- Fixes one castor under a wheeled machine bed of closed steel tube.
- Castor top plate: 140 x 110 x 4 mm, with holes for M10 on 105 x 80 mm. Its long side runs across the bed.
- Above the castor is a cross tube 101.6 mm wide. It ends 28 mm outboard of the castor's centre, where it is welded to a side tube. Their undersides are level.
- Screws go in from below; nothing can be reached from above.
- Load: 4.7 kN down with all castors sharing, and rolling shocks.
- Castors must be replaceable.
- 36 yearly.

With closed tube above, the thread has to be in this part. I laser-cut a 12.7 mm steel plate and weld it under the cross tube, with four M10 holes tapped through on 105 x 80 mm. An M10 x 16 screw passes the castor's 4 mm plate and has 12 mm in the thread, so it stops 0.7 mm short of the tube above.

The plate is 150 x 120 mm, 5 mm larger than the castor all round. Across the bed it runs 75 mm outboard of the castor's centre, past the tube joint at 28 mm, so it also bears under the side tube. It also overhangs the 101.6 mm cross tube by 9 mm each side, which leaves a ledge for the weld. Corners have a 10 mm radius.

CAD program (CadQuery, mm):

```python
"""Castor pad."""

import cadquery as cq

PLATE_13 = 12.7
CASTOR_PLATE = (140, 110, 4)
CASTOR_HOLES = (105, 80)

pad = (
    cq.Workplane("XY")
    .rect(CASTOR_PLATE[0] + 10, CASTOR_PLATE[1] + 10)
    .extrude(PLATE_13)
    .edges("|Z")
    .fillet(10)
    .faces("<Z")
    .workplane(origin=(0, 0, 0))
    .rarray(CASTOR_HOLES[0], CASTOR_HOLES[1], 2, 2)
    .hole(10)
)

result = pad
```
